Design the body of a floor robot's sweeping roller. Take the drive end as zero; sizes in mm.

1. It carries four rubber blades, 1.6 thick and 138 long, each bent to a shallow V with its middle 10 out of line with its ends. That middle lies 73.5 from the drive end.
2. Between them go four rows of 25 bristle tufts, each 2 across and wedged 2.2 deep. Two bars of the guard below, each 2.4 wide, cross the roller 49.2 and 97.8 from the drive end, and the rows stay open there.
3. A cross-shaped driver, 7.8 across with arms 2.8 wide, enters 6 deep. Only its first 2 are straight.
4. At the far end, 144.5 away, a snap-in plug 15.1 across carries the bearing pin. Its two barbs catch 10 inside the end.
5. The axis is 21 above the floor, and the blades and bristles need about 10 of free length.
6. It turns at 1,300 rpm, with 0.1 N m when jammed.

With the floor 21 mm below the axis and 10 mm wanted for the blades, the body is 22 mm across. I mould it in ABS and make it hollow, since a solid bar that thick would sink and warp. The bore is 15.2 mm at the plug's end and tapers toward the drive end, so one long core can be drawn.

The V-shaped grooves are 1.6 mm wide and 2 mm deep. Two mould halves and two side slides form one groove each. The 100 tuft holes point in too many directions for that, so the tufting machine drills them. The four holes nearest the drive end reach in over the ring-shaped recess round the drive socket, so I keep that recess to 15.2 mm across, which leaves 0.7 mm of wall under the drill's point. At 16.8 mm across, the point would leave only 0.03 mm and all but break through.

The drive socket copies the cross with 0.15 mm of play and is 6.6 mm deep. A jam puts about 9 N on each arm, under 2 MPa over the straight part. Two windows through the wall near the far end let the plug's barbs snap in.

The part in CadQuery (millimetres):

```python
"""Roller core. Its axis is x, with the drive end at x = -72.5 and the plug's end at x = 72; the floor lies toward -z and the robot's rear toward +y."""

import math
import cadquery as cq

SIDES = (-1, 1)  # the two ways from a middle
ROLLER_X = 1
CORE_R = 11
CORE_X = (-72.5, 72)
DOG = (7.8, 2.8)
DOG_LAND = 2
DOG_NOSE = 4
DOG_PLAY = 0.15
BLADE_HALF, BLADE_T, CHEVRON, ROWS, TUFT_PITCH, TUFT_TWIST = 69, 1.6, 5, 4, 5.4, 40
BAR_X = 24.3


def narrowing(length, draft):
    """How far a drafted wall leans over a length."""
    return length * math.tan(math.radians(draft))


def chevron(t):
    """Plan of a blade that points down: it sweeps rearward with its ends leading, and gathers dirt to the middle."""
    x0, x1 = ROLLER_X - BLADE_HALF, ROLLER_X + BLADE_HALF
    return cq.Workplane("XY").polyline([
        (x0, CHEVRON - t / 2), (ROLLER_X, -CHEVRON - t / 2), (x1, CHEVRON - t / 2),
        (x1, CHEVRON + t / 2), (ROLLER_X, -CHEVRON + t / 2), (x0, CHEVRON + t / 2),
    ]).close()


def tufts():
    """Place along the roller and angle from straight down of each tuft of a row; the row is open at the guard's bars."""
    steps = [k * TUFT_PITCH for k in range(-4, 5)] + [s * (BAR_X + 4.6 + k * TUFT_PITCH) for s in SIDES for k in range(8)]
    steps = [x * 0.91 if abs(x) < BAR_X else x for x in steps]
    return [(ROLLER_X + x, TUFT_TWIST * (abs(x) / BLADE_HALF - 0.5) - 180 / ROWS) for x in sorted(steps)]


def dog(play, depth, draft):
    """The cross-shaped dog, from the drive end inward."""
    across, arm = (v + 2 * play for v in DOG)
    end = cq.Workplane("YZ", origin=(CORE_X[0], 0, 0))
    cross = end.rect(across + 1, arm).extrude(depth, taper=draft).union(
        end.rect(arm, across + 1).extrude(depth, taper=draft)
    )
    tip = cq.Solid.makeCone(
        across / 2, across / 2 - narrowing(depth, draft), depth,
        cq.Vector(CORE_X[0], 0, 0), cq.Vector(1, 0, 0),
    )
    return cross.intersect(cq.Workplane(obj=tip))


TUFT_D = 2
TUFT_DEPTH = 2.2
PLUG_BARB = 10
DOG_DEPTH = DOG_LAND + DOG_NOSE + 0.6

# half section in (x, r): the ring round the dog's socket, then the bore from the plug's end
x0, x1 = CORE_X
lean = narrowing(DOG_DEPTH, 1)
core = (
    cq.Workplane("XY")
    .polyline([
        (x0, 0),
        (x0, 5.6),
        (x0 + DOG_DEPTH, 5.6 + lean),
        (x0 + DOG_DEPTH, 7.6 - lean),
        (x0, 7.6),  # it stays clear of the end tufts' holes
        (x0, CORE_R),
        (x1, CORE_R),
        (x1, 7.6),
        (x0 + 11, 7.6 - narrowing(x1 - x0 - 11, 0.5)),
        (x0 + 11, 6.2),
        (x0 + 9, 4.2),
        (x0 + 9, 0),
    ])
    .close()
    .revolve(360, (0, 0, 0), (1, 0, 0))
)

core = core.cut(dog(DOG_PLAY, DOG_DEPTH, 0.5))

for s in SIDES:  # windows for the plug's barbs
    outside = cq.Plane(origin=(x1 - PLUG_BARB - 1.3, 0, s * 12), xDir=(1, 0, 0), normal=(0, 0, -s))
    flare = 2 * narrowing(6, 1)
    core = core.cut(cq.Workplane(outside).rect(2.8 + flare, 3.4 + flare).extrude(6, taper=1))

groove = chevron(BLADE_T).extrude(-CORE_R - 1).cut(
    cq.Workplane("YZ").circle(CORE_R - 2).extrude(80, both=True)
)
for k in range(ROWS):
    core = core.cut(groove.rotate((0, 0, 0), (1, 0, 0), 360 / ROWS * k))

floor = TUFT_DEPTH - CORE_R
hole = (
    cq.Workplane("XZ")
    .polyline([(0, -CORE_R - 1), (TUFT_D / 2, -CORE_R - 1), (TUFT_D / 2, floor), (0, floor + 0.3 * TUFT_D)])
    .close()
    .revolve(360, (0, 0, 0), (0, 1, 0))
    .val()
)
holes = [
    hole.moved(cq.Location(cq.Vector(x, 0, 0), cq.Vector(1, 0, 0), a + 360 / ROWS * k))
    for k in range(ROWS)
    for x, a in tufts()
]
core = core.cut(cq.Workplane(obj=cq.Compound.makeCompound(holes)))

result = core
```
